- Job: a shelf in a drone's round body. It ties four posts together under the battery's tray and carries the battery's power socket.
- Datum: the body's centre; x points to the shelf's middle.
- Below: four M3 posts, 24 mm high, at (69.5, ±28.1) and (50.2, ±55.7).
- Above: the battery tray is screwed down through the shelf on the second pair of posts. Two M3 posts for the socket stand at (62, ±17.5).
- Two screw heads at (62, ±50) on the floor below must stay reachable with a driver from above.
- Nothing may reach beyond 83 mm radius, where the antennas are.
- Load: 60 N by hand on the plug, either way. Live 22 V leads run close by.
- A second shelf stands opposite, without a socket. 200 a year.

All posts but the socket's lie on a 75 mm radius, so the shelf is an arc of that radius, 14 mm wide over 100°. It stays 1 mm inside the antenna limit.

The socket's posts stand 3.6 mm inside the arc's inner edge, so two 8 mm lugs reach in to them. An 8 mm notch over each floor screw lets the driver down; 7.6 mm of the arc remains beside it.

I rout it from 3 mm phenolic laminate, which insulates if a lead chafes. Half the plug force, 30 N, acts 13 mm from the nearest post: 390 N mm on 16 mm³ at the post's hole is 24 MPa, low for laminate. Inside corners have a 2.5 mm radius, so an ordinary cutter makes the outline in one pass. Both sides use the same piece, and one of them leaves the two socket holes empty.

CAD program (build123d, mm):

```python
"""Ledge. Notched over the belly studs, for the driver; two lugs take the posts of the battery's socket."""

import math
from build123d import *

CLEAR = {2: 2.2, 2.5: 2.7, 3: 3.2, 4: 4.3}
LEDGE_R = 75
LEDGE_W = 14
LEDGE_T = 3
LEDGE_ARC = 100
LEDGE_POST_ANGLE = 22
LEDGE_LUG_W = 8
TRAY_POST_ANGLE = 48
MAIN_PLUG_X = 62
XT90_FLANGE = (35, 13.5, 3)  # between its holes, from the socket's back, thickness
STUDS = (62, 50)
DOWN = (Align.CENTER, Align.CENTER, Align.MAX)
CUT = Mode.SUBTRACT


def sin(degrees):
    return math.sin(math.radians(degrees))


def cos(degrees):
    return math.cos(math.radians(degrees))


def polar(radius, angle):
    return radius * cos(angle), radius * sin(angle)


def corners(x, y):
    return [(x, y), (-x, y), (-x, -y), (x, -y)]


def drill(places, diameter, depth):
    """Holes that run down from each place."""
    with Locations(*places):
        Cylinder(diameter / 2, depth, align=DOWN, mode=CUT)


LEDGE_POSTS = corners(*polar(LEDGE_R, LEDGE_POST_ANGLE))
TRAY_POSTS = corners(*polar(LEDGE_R, TRAY_POST_ANGLE))
SOCKET_POSTS = [(MAIN_PLUG_X, side * XT90_FLANGE[0] / 2) for side in (1, -1)]

with BuildPart() as ledge:
    with BuildSketch():
        SlotArc(CenterArc((0, 0), LEDGE_R, -LEDGE_ARC / 2, LEDGE_ARC, mode=Mode.PRIVATE), LEDGE_W)
        with Locations(*[(x + LEDGE_LUG_W / 2, y) for x, y in SOCKET_POSTS]):
            SlotCenterToCenter(LEDGE_LUG_W, LEDGE_LUG_W)
        offset(amount=2.5)
        offset(amount=-2.5)
        with Locations(*corners(*STUDS)):
            Circle(4, mode=CUT)
    extrude(amount=-LEDGE_T)
    drill([p for p in LEDGE_POSTS + TRAY_POSTS + SOCKET_POSTS if p[0] > 0], CLEAR[3], LEDGE_T)

result = ledge.part
```
